Twenty-eight magnets, each about 4.3 mm wide and 8 mm long, are glued inside this ring, which closes their magnetic circuit in a quadcopter's outrunner motor. Heights are from the motor's foot: the magnets fill 8 to 16 mm, with an outside diameter of 55.74 mm, and the rotor's top centres the ring on a spigot of 55.76 mm from 16.4 mm up to a shoulder at 19 mm. The foot below is 4.5 mm high, the ring turns at 7,600 rpm with up to 0.7 N·m and 17 g of magnets, it meets rain, and 1,600 are made a year.

The ring must carry flux, so it has to be steel. S235 is cheap, turns well and conducts flux well enough. Zinc plating keeps off rust.

Half of each magnet's flux passes along the wall. With 0.7 T in the air gap, a wall of 1.1 mm sees 0.7 × 2.15 / 1.1 = 1.4 T, which mild steel still carries. That makes the ring 58 mm outside with a bore of 55.8 mm.

It runs from 6 to 19 mm, so it covers the magnets with 2 mm to spare below and takes the whole spigot above. The magnets' pull at full speed is small: 46 N on a wall section of 14 mm² is 3 MPa. Bore and outside are turned in one chucking, to keep the wall even for balance. A 0.3 mm chamfer at the top of the bore leads the spigot in.

The part in CadQuery (millimetres):

```python
"""Flux ring."""

import cadquery as cq

BELL_D = 58
RING_BORE = 55.8
RING_Z = 6
RING_TOP = 19

outer, inner = BELL_D / 2, RING_BORE / 2

# A half section (radius, z), revolved about Z.
result = (
    cq.Workplane("XZ")
    .polyline([
        (inner, RING_Z),
        (outer - 0.6, RING_Z),
        (outer, RING_Z + 0.6),
        (outer, RING_TOP),
        (inner + 0.3, RING_TOP),
        (inner, RING_TOP - 0.3),
    ])
    .close()
    .revolve(360, (0, 0, 0), (0, 1, 0))
)
```
